Two lower links guide the lifting carriage of a pallet truck. Each turns on a pin held between a pair of these brackets under the drive frame. All sizes are from the pin's axis, in mm.

- Frame plate: flat underside, 182 above; its rear edge lies 65 towards the forks.
- Pin: 20 in diameter, reamed in line through all brackets after welding.
- Link: 25 thick, between brackets that stand 30 apart.
- A tube of 60 diameter joins the links. Its centre is 70 from the pin, towards the forks, and swings 18.7° up and down. It passes beside the brackets and must not touch them.
- A castor's mount begins 97 away on the other side.
- Worst load: 11 kN on each bracket, mainly upwards.
- Quantity: 1,200 a year.

The bracket hangs 208 mm down from its weld, with the pin at 182 mm, and the swinging tube limits it on one side. I cut it from 12 mm S355 plate by laser.

At the pin it is narrow. The edge towards the tube stands 26 mm from the pin's axis. At either end of the swing the tube's near side comes to 70 x cos 18.7° - 30 = 36 mm, so 10 mm stays free. From 50 mm above the pin, close to the tube's highest point, that edge runs outwards. The other edge slopes the opposite way, and the top is 135 mm long for the weld. The broad root also steadies the bracket when the truck brakes or turns.

The pin presses on the plate with 11,000 / (20 x 12) = 46 MPa. Under the reamed hole 16 mm of steel remain, with rounded corners. The hole is reamed in the finished frame, so welding can't pull the brackets out of line. A plate cut to the finished 20 mm would leave the reamer nothing to correct, so the laser cuts the hole at 18 mm, which leaves 1 mm all round.

The model, in CadQuery:

```python
"""Link bracket."""

import cadquery as cq

PLATE_LOW = 330
LOWER_Z = 148
CHEEK_T = 12
PIN_D = 20
PILOT_D = PIN_D - 2  # as cut by laser; reamed to PIN_D in the welded frame

top = PLATE_LOW - LOWER_Z

result = (
    cq.Workplane("XZ")
    .polyline([(-75, top), (-24, -26), (26, -26), (26, 50), (60, top)])
    .close()
    .moveTo(0, 0)
    .circle(PILOT_D / 2)
    .extrude(CHEEK_T / 2, both=True)
    .edges("|Y and <Z")
    .fillet(24)
    .edges(cq.selectors.NearestToPointSelector((26, 0, 50)))
    .fillet(100)
)
```
